A turntable for wafer pods runs in one crossed roller bearing, 50 x 80 x 13. This part carries the bearing above the base plate. Datum: base plate top, table axis.

- Bearing: top at z 53.3. Its outer ring may be touched from below only outside 74 across.
- Below the inner ring turns a cap, 57 across, with screw heads down to z 31.3.
- A clamp ring, 102 across, holds the outer ring down with six M4 screws on a 91 circle. Two 4 mm dowels at (±16, 42.5) reach 6 below it and locate the table's detent.
- Base plate: seat 90 across, 2.5 deep; M5 threads on a 113 circle, at 45°; 4 mm dowel at (0, -56.5), 6 proud.
- A circuit board begins 68 from the axis.

Worst load: a full pod, 90 N, landing on one pin 140 off the axis. We need 50 a year.

Nearly every surface is round about the table's axis, so the pedestal is turned from 6061-T6, then drilled. Bearing seat and pilot share that axis.

The seat is 80 across and 12.9 deep. The 13 wide ring stands 0.1 proud, so the clamp ring presses on the bearing before it meets the pedestal. Below, a 74 bore leaves a shoulder 3 wide under the outer ring and room for the turning cap.

With 102 outside, the wall round the seat is 11 thick. M4 threads on the 91 circle run in its middle, with 3.5 of metal on each side.

The foot is a flange 124 across and 8 thick, which stays 6 from the circuit board. A landing pod tilts it with 90 x 0.14 = 12.6 N m, a small load for four M5 on a 113 circle.

An 89.85 pilot, 2 high, centres it in the base plate. One dowel hole in the flange fixes its angle, and with it the detent's.

The model, in FreeCAD:

```python
"""Pedestal."""

from math import cos, radians, sin, tan

import FreeCAD as App
import Part
from FreeCAD import Vector

SIDES = (-1, 1)


def bolt_circle(d, count, start=0):
    return [(d / 2 * cos(a), d / 2 * sin(a)) for a in (radians(start + 360 * k / count) for k in range(count))]


PLATE_13 = 12.7
SEAT_LEAD = 0.5  # the chamfer at seats and shaft ends
NIP = 0.1  # a seat is so much shallower than each bearing ring that is clamped in it
DOWEL, DOWEL_L = 4, 12  # ISO 2338; half is pressed into the plate, half slides into what it locates
DOWEL_FREE = DOWEL + 0.03
PITCH = {3: 0.5, 4: 0.7, 5: 0.8, 8: 1, 10: 1.5}  # M8 is fine
CLEAR = {3: 3.4, 4: 4.5, 5: 5.5}
FOOT_H = 14
BED = FOOT_H + PLATE_13
PEDESTAL_DOWEL = (0, -56.5)
RING_OUT = 80
RING_W = 13
RING_OUTER_SHOULDER = 74
PEDESTAL_TOP, PEDESTAL_D, PEDESTAL_FLANGE, PEDESTAL_FLANGE_T, PEDESTAL_PILOT, PILOT_H = 80, 102, 124, 8, 90, 2
PEDESTAL_PLAY = 0.15  # off its pilot, in the base plate's milled seat
PEDESTAL_SCREWS = bolt_circle(113, 4, 45)
CLAMP_SCREWS = bolt_circle(91, 6)
DETENT_BLOCK_Y = 42.5
DETENT_DOWEL_X = 16
DETENT_DOWELS = [(s * DETENT_DOWEL_X, DETENT_BLOCK_Y) for s in SIDES]  # through the clamp ring, into block and pedestal


def drilled(part, d, depth, mouths, point=False):
    """Holes down from mouths; point: they end in the drill's cone."""
    tools = []
    for x, y, z in mouths:
        tool = Part.makeCylinder(d / 2, depth, Vector(x, y, z - depth))
        if point:
            tip = d / 2 / tan(radians(59))
            tool = tool.fuse(Part.makeCone(0, d / 2, tip, Vector(x, y, z - depth - tip)))
        tools.append(tool)
    return part.cut(tools)


def dowelled(part, mouths):
    """Blind reamed holes that slide onto dowels."""
    return drilled(part, DOWEL_FREE, DOWEL_L / 2 + 2, mouths, point=True)


def tapped(part, m, depth, mouths):
    """Blind threads; the tap drill goes three pitches deeper."""
    part = drilled(part, m - PITCH[m], depth + 3 * PITCH[m], mouths, point=True)
    return drilled(part, m, depth, mouths)


def turned(profile):
    """Revolves corners (diameter, z) or (diameter, z, radius) about z."""
    points = [Vector(c[0] / 2, 0, c[1]) for c in profile]
    face = Part.Face(Part.makePolygon(points + points[:1]))
    part = face.revolve(Vector(0, 0, 0), Vector(0, 0, 1), 360)
    for d, z, radius in (c for c in profile if len(c) > 2):
        edges = [e for e in part.Edges if isinstance(e.Curve, Part.Circle)
                 and abs(e.Curve.Radius - d / 2) < 1e-4 and abs(e.Curve.Center.z - z) < 1e-4]
        part = part.makeFillet(radius, edges)
    return part


# Origin: on the base plate
top, seat, pilot = PEDESTAL_TOP - NIP - BED, PEDESTAL_TOP - RING_W - BED, PEDESTAL_PILOT - PEDESTAL_PLAY
pedestal = turned([
    (RING_OUTER_SHOULDER, -PILOT_H), (pilot - 2 * SEAT_LEAD, -PILOT_H), (pilot, SEAT_LEAD - PILOT_H), (pilot, 0),
    (PEDESTAL_FLANGE, 0), (PEDESTAL_FLANGE, PEDESTAL_FLANGE_T),
    (PEDESTAL_D, PEDESTAL_FLANGE_T, 0.8), (PEDESTAL_D, top), (RING_OUT + 2 * SEAT_LEAD, top),
    (RING_OUT, top - SEAT_LEAD), (RING_OUT, seat), (RING_OUTER_SHOULDER, seat)])
pedestal = drilled(pedestal, CLEAR[5], PEDESTAL_FLANGE_T, [(x, y, PEDESTAL_FLANGE_T) for x, y in PEDESTAL_SCREWS])
pedestal = tapped(pedestal, 4, 10, [(x, y, top) for x, y in CLAMP_SCREWS])
pedestal = dowelled(pedestal, [(x, y, top) for x, y in DETENT_DOWELS])
pedestal = drilled(pedestal, DOWEL_FREE, PEDESTAL_FLANGE_T, [(*PEDESTAL_DOWEL, PEDESTAL_FLANGE_T)])

result = pedestal
Part.show(result)
```
